- Brings the light of a small status lamp on a circuit board up to the roof of a toy's sealed supply brick.
- Heights are from the board's top. The lamp sits on the axis; leave at least 1 mm above the board for it.
- Roof: outer face at 11.2 mm. A 2.2 mm hole runs through it and a boss below, which ends at 9.3 mm.
- The visible end should be level with the roof, so that bricks can sit over it.
- A child must not be able to push it out or pull it out; it is fitted from inside.
- On one side a wall stands 1.4 mm from the axis.
- Indoor use, no load beyond a fingertip.
- 20,000 a year.

The light has to travel 10 mm in a straight line, so a plain rod of clear polycarbonate will do.

The tip is 2.1 mm across and 1.9 mm long. It fills the hole with 0.1 mm of play and ends level with the roof. Below it the rod widens to 2.7 mm. This shoulder meets the boss, sets the height and stops the pipe from being pulled out. Glue keeps it from being pushed in. At 1.35 mm radius the rod just passes the wall.

From the shoulder the rod runs down 8.1 mm and ends 1.2 mm above the board, clear of the lamp. It narrows to about 2.4 mm at the foot, which is draft for the mould.

The mould parts at the shoulder, and the gate is there too, at the side. Both end faces, where light enters and leaves, stay free of gate marks. A 0.2 mm chamfer at the tip helps it find the hole.

The part in build123d (millimetres):

```python
"""Light pipe. z = 0 is the shoulder under the shell's boss."""

import math
from build123d import *

PLATE = 3.2
BRICK = 3 * PLATE
STUD_EDGE = 0.2
DRAFT = 0.6
SLOPE = math.tan(math.radians(DRAFT))
FLOAT = 0.1  # in seats and bearings
CUBE_H = 2 * BRICK
PIPE_TIP_D = 2.2
PIPE_D, PIPE_FOOT_Z = 2.7, 9.2
PIPE_SEAT = 1.9
UP = (Align.CENTER, Align.CENTER, Align.MIN)
DOWN = (Align.CENTER, Align.CENTER, Align.MAX)

length = CUBE_H - PIPE_SEAT - PIPE_FOOT_Z
with BuildPart() as pipe:
    Cone(PIPE_D / 2 - 2 * SLOPE * length, PIPE_D / 2, length, align=DOWN)
    Cylinder((PIPE_TIP_D - FLOAT) / 2, PIPE_SEAT, align=UP)
    chamfer(pipe.edges().sort_by(Axis.Z)[-1], STUD_EDGE)

result = pipe.part
```
